We need the support that holds a gear motor and its pinion shaft in line, inside a dry, greased robot housing. Three a year.

Origin: centre of the driven axle; x right, y forward, z up. The motor's axis runs along y at x 10, z 0.
- Motor: face at y 91, 32 mm boss, four M5 threads on a 42 mm circle, at 45°.
- Pinion shaft: 20 mm journal from y 34.5 to 60.5, for two needle bearings 20 × 26 × 12; then a 28 mm coupling end up to y 87. A 32 mm thrust washer runs against the support at y 34.5.
- Floor at z −37, with M5 screws from below at x −11 and 31, y 39.5 and 86.
- A tray rests at z 30, with M3 screws at the same x, y 86.

Gear pins end at x −18.5; the housing's wall is at x 38. At peak torque the pinion's teeth, centred at y 21.5, push sideways with 1.9 kN.

The teeth overhang both bearings, so alignment decides the shape. With bearing centres at y 40.5 and 53.5, the nearer one carries 1.9 × 32 / 13 = 4.7 kN. If bearings and motor sat in separate plates, their error would go straight into the shaft.

So it is one milled 6061 block. The needle bearings are pressed into a 26 mm bore from the rear, and the motor's boss sits in a 32.1 mm bore on the same axis from the front. That bore is 31 mm deep and also clears the turning coupling.

The motor screws run the whole length. Their heads are sunk 5.5 mm into the rear face, so they stay clear of the turning pinion.

Two feet, each 10 mm long, stand on the floor with an arch between them. Only the front rib rises to z 30, where the tray lies.

CAD program (FreeCAD, mm):

```python
"""Motor plate."""

import math
import FreeCAD as App
import Part
from FreeCAD import Vector

AHEAD = Vector(0, 1, 0)
BEHIND = Vector(0, -1, 0)
UP = Vector(0, 0, 1)
DOWN = Vector(0, 0, -1)

PITCH = {2: 0.4, 2.5: 0.45, 3: 0.5, 4: 0.7, 5: 0.8, 6: 1, 7: 1, 8: 1.25, 12: 1.5, 16: 1.5, 20: 1.5, 24: 1.5, 30: 1}
CLEARANCE = {2: 2.4, 2.5: 2.9, 3: 3.4, 4: 4.5, 5: 5.5, 6: 6.6, 8: 9}
CAP_HEAD = {2: 3.8, 2.5: 4.5, 3: 5.5, 4: 7, 5: 8.5, 6: 10, 8: 13}  # ISO 4762
LEAD_IN = 0.5  # chamfer of seats, spigots and shaft ends
PRESS = 0.03
HK2012_OUTSIDE = 26
HALF = 50  # half the housing's width
FACE = 14
BODY_BOTTOM = -45
WALL = 12
FLOOR = -37
ROOM_HALF = HALF - WALL
TRAIN_X = -ROOM_HALF + 1  # the gear row lies along the left wall
BEVEL_BACK = 33
MOTOR_X = TRAIN_X + FACE + BEVEL_BACK
MOTOR_BOSS, MOTOR_CIRCLE, MOTOR_COLLAR = 32, 42, 4
MOTOR_FACE, PLATE_T, PLATE_RIGHT, PLATE_TOP = 91, 10, ROOM_HALF - 0.5, 30
THRUST_WASHER_WIDTH = 1.5
SOCKET_Y = (60.5, MOTOR_FACE - MOTOR_COLLAR)
MOUNT_X, MOUNT_Y, MOUNT_TOP = -17, BEVEL_BACK + THRUST_WASHER_WIDTH, 22
MOTOR_SCREW_M, MOTOR_SCREW_GRIP = 5, 51
SUPPORT_X, SUPPORT_Y = (-11, 31), MOTOR_FACE - PLATE_T / 2
FLOOR_SCREW_M, FLOOR_SCREW_LENGTH = 5, 16
TRAY_T = 4
TRAY_SCREW_M, TRAY_SCREW_LENGTH = 3, 8


def drilled(points, way, d, depth):
    """Drills that enter at the points, against the outward way."""
    return [Part.makeCylinder(d / 2, depth, point, way * -1) for point in points]


def seat(point, way, d, depth, lead=LEAD_IN):
    """A bore that fits, with its lead-in."""
    return drilled([point], way, d, depth) + [Part.makeCone(d / 2 + lead, d / 2, lead, point, way * -1)]


def tapped(points, way, m, depth):
    """A thread at its major diameter, with the tap drill's run-on under it."""
    return drilled(points, way, m, depth) + drilled(points, way, m - PITCH[m], depth + 1.6 * PITCH[m])


def tap_for(points, way, m, length, grip):
    return tapped(points, way, m, length - grip + 1.6 * PITCH[m])


def clear_for(points, way, m, grip, sink):
    head = math.ceil(CAP_HEAD[m] + 0.5)
    return drilled(points, way, CLEARANCE[m], grip) + [Part.makeCylinder(head / 2, sink, point, way) for point in points]


rib, arch, bore = MOTOR_FACE - PLATE_T, -MOUNT_TOP, SOCKET_Y[0] - 0.5
corners = [
    (MOUNT_Y, FLOOR), (MOUNT_Y + PLATE_T, FLOOR), (MOUNT_Y + PLATE_T, arch), (rib, arch), (rib, FLOOR),
    (MOTOR_FACE, FLOOR), (MOTOR_FACE, PLATE_TOP), (rib, PLATE_TOP), (rib, MOUNT_TOP), (MOUNT_Y, MOUNT_TOP),
]
profile = Part.makePolygon([Vector(MOUNT_X, y, z) for y, z in corners + corners[:1]])
plate = Part.Face(profile).extrude(Vector(PLATE_RIGHT - MOUNT_X, 0, 0))

holes = seat(Vector(MOTOR_X, MOTOR_FACE, 0), AHEAD, MOTOR_BOSS + 0.1, MOTOR_FACE - bore)
holes += seat(Vector(MOTOR_X, MOUNT_Y, 0), BEHIND, HK2012_OUTSIDE - PRESS, bore - MOUNT_Y)

head_y = MOTOR_FACE - MOTOR_SCREW_GRIP
motor_points = []
for k in range(4):
    angle = math.radians(45 + 90 * k)
    motor_points.append(Vector(MOTOR_X + MOTOR_CIRCLE / 2 * math.cos(angle), head_y, MOTOR_CIRCLE / 2 * math.sin(angle)))
holes += clear_for(motor_points, BEHIND, MOTOR_SCREW_M, MOTOR_SCREW_GRIP, head_y - MOUNT_Y)

floor_points = [Vector(x, y, FLOOR) for y in (MOUNT_Y + PLATE_T / 2, SUPPORT_Y) for x in SUPPORT_X]
holes += tap_for(floor_points, DOWN, FLOOR_SCREW_M, FLOOR_SCREW_LENGTH, FLOOR - BODY_BOTTOM)
tray_points = [Vector(x, SUPPORT_Y, PLATE_TOP) for x in SUPPORT_X]
holes += tap_for(tray_points, UP, TRAY_SCREW_M, TRAY_SCREW_LENGTH, TRAY_T)

for hole in holes:
    plate = plate.cut(hole)

result = plate.removeSplitter()
Part.show(result)
```
